- Fixed lower half of a cymbal stand's column. It joins the tripod's hub at the bottom to a collar at the top.
- Datum: the hub's floor, on which the tube stands. The collar's shoulder rests on the tube 682 mm above it.
- Hub, runner and collar are bored for a 22.2 mm tube.
- A 4 mm drive pin enters from one side 12 mm above the datum. A second enters 12 mm below the shoulder, turned 65 degrees from the first.
- A 15.9 mm tube slides inside, down to 63 mm above the datum. The upper pin's tip ends 9 mm from the axis.
- Loads: 150 N along the axis, 10 N m of bending, and up to 1,700 N from a clamp pad on the outside.
- Indoor use, with knocks in transport; the runner slides on the surface.
- 20,000 a year.

The ends and the outside diameter are set by the neighbours, so the choices left are wall, material and finish. I take stock S235 tube of 22.2 x 1.2 mm, sawn to 682 mm.

Bending hardly loads it. At a pin hole the net section modulus is about 330 mm³, so 10 N m gives 30 MPa against a yield of 235. The wall is there for the clamp, which presses on a small area; its resistance to dents is to be tested. The bore of 19.8 mm leaves almost 2 mm all round the sliding tube.

Each 4 mm hole goes through one wall only, since the pins enter from one side and the upper one must stay clear of the inner tube. Both are drilled before the powder coat, which protects the steel and adds 0.06 mm a side.

The part in FreeCAD (millimetres):

```python
"""Lower tube."""

from math import asin, cos, degrees, radians, sin

import FreeCAD as App
import Part
from FreeCAD import Vector

LOWER_D = 22.2
TUBE_WALL = 1.2
PLAY = 0.4
PIN_D = 4
PIN_AT = 12
LEGS = 3
LEG_ANGLE = 48
BAR_W, KNEE, BRACE_L, TOE = 15.9, 166, 154, 370  # knee and toe: from the leg's pivot
TOE_R = 17
COLLAR_Z = 756
COLLAR_TOP = 17
COLLAR_TURN = -55
COLLAR_GUIDE = 38
KNEE_OUT = KNEE * sin(radians(LEG_ANGLE))
BRACE_ANGLE = degrees(asin(KNEE_OUT / BRACE_L))
RUNNER_Z = TOE_R + TOE * cos(radians(LEG_ANGLE))
HUB_Z = RUNNER_Z - KNEE * cos(radians(LEG_ANGLE)) - BRACE_L * cos(radians(BRACE_ANGLE))
SLOT_DEPTH = BAR_W / 2 + PLAY  # from a rivet to the closed side of its fork
SHOULDER = COLLAR_TOP - COLLAR_GUIDE
LOWER_Z = HUB_Z - SLOT_DEPTH
LOWER_L = round(COLLAR_Z + SHOULDER - LOWER_Z)
LOWER_HOLES = [(PIN_AT, 180 / LEGS, PIN_D, PIN_D), (LOWER_L - PIN_AT, COLLAR_TURN + 180, PIN_D, PIN_D)]
d = LOWER_D
length = LOWER_L
holes = LOWER_HOLES

p = Part.makeCylinder(d / 2, length).cut(Part.makeCylinder(d / 2 - TUBE_WALL, length))
for z, turn, hole_d, depth in holes:
    hole = Part.makeCylinder(hole_d / 2, depth, Vector(d / 2, 0, z), Vector(-1, 0, 0))
    hole.rotate(Vector(0, 0, 0), Vector(0, 0, 1), turn)
    p = p.cut(hole)

result = p
Part.show(result)
```
